Two frames hold the electronics tray inside an underwater robot's pressure tube. A deck joins them near the middle, and this part joins them at the bottom, under the moving battery.

The frames' facing sides are 276 mm apart. Each has a foot, 16 mm wide, whose flat underside lies 45 mm below the tube's axis. A 3.4 mm hole goes through each foot, 6 mm in from the frame's face, and M3 screws come down through it from above. The battery carriage passes 4 mm above the level of the feet's undersides. The tube has a 103 mm bore and must slide over the finished tray.

If the trim motor stalls, it pushes the frames apart with 110 N. With the tube off, the tray hangs from its rear frame, which presses this part endways with about 40 N. It stays dry, near a compass. One per robot, 40 a year.

A flat strip does this job. It is laser-cut from 5052 aluminium, which leaves the compass alone, and then drilled and tapped M3 at 264 mm centres. The screws come from above, so the threads belong in the bar, and no nut hangs below where the tube passes.

Thread sets the thickness: 4 mm gives eight turns of M3. Strength asks for less. With 110 N on the section at a hole, (16 - 3) x 4 = 52 mm², the stress is 2 MPa. Pressed endways, the bar buckles at π² x 70,000 x 85 / 264² = 840 N, against 40.

It is 16 mm wide, like the feet. Its lower edges lie 49 mm below the axis and 8 mm out, where the bore is at 50.9, so 1.9 mm stays free for the tube. At 275 mm long it drops between the frames with 0.5 mm at each end. The corners are rounded to 2 mm.

The model, in build123d:

```python
"""Keel bar.

x runs forward along the tube. z points up from the bar's underside, which lies 49 mm below the tube's axis.
"""

from build123d import *

REAR_FRAME_X, FRONT_FRAME_X = -206, 70  # their inner faces
KEEL_W = 16
KEEL_T = 4
KEEL_SCREWS = (REAR_FRAME_X + 6, FRONT_FRAME_X - 6)
TRAY_X, TRAY_L = (REAR_FRAME_X + FRONT_FRAME_X) / 2, FRONT_FRAME_X - REAR_FRAME_X - 1
outline = Pos(TRAY_X) * RectangleRounded(TRAY_L, KEEL_W, 2)
thickness = KEEL_T
holes = {3: [(x, 0) for x in KEEL_SCREWS]}

with BuildPart() as piece:
    extrude(outline, thickness, dir=(0, 0, 1))
    for d, places in holes.items():
        with Locations(*places):
            Hole(d / 2)

result = piece.part
```
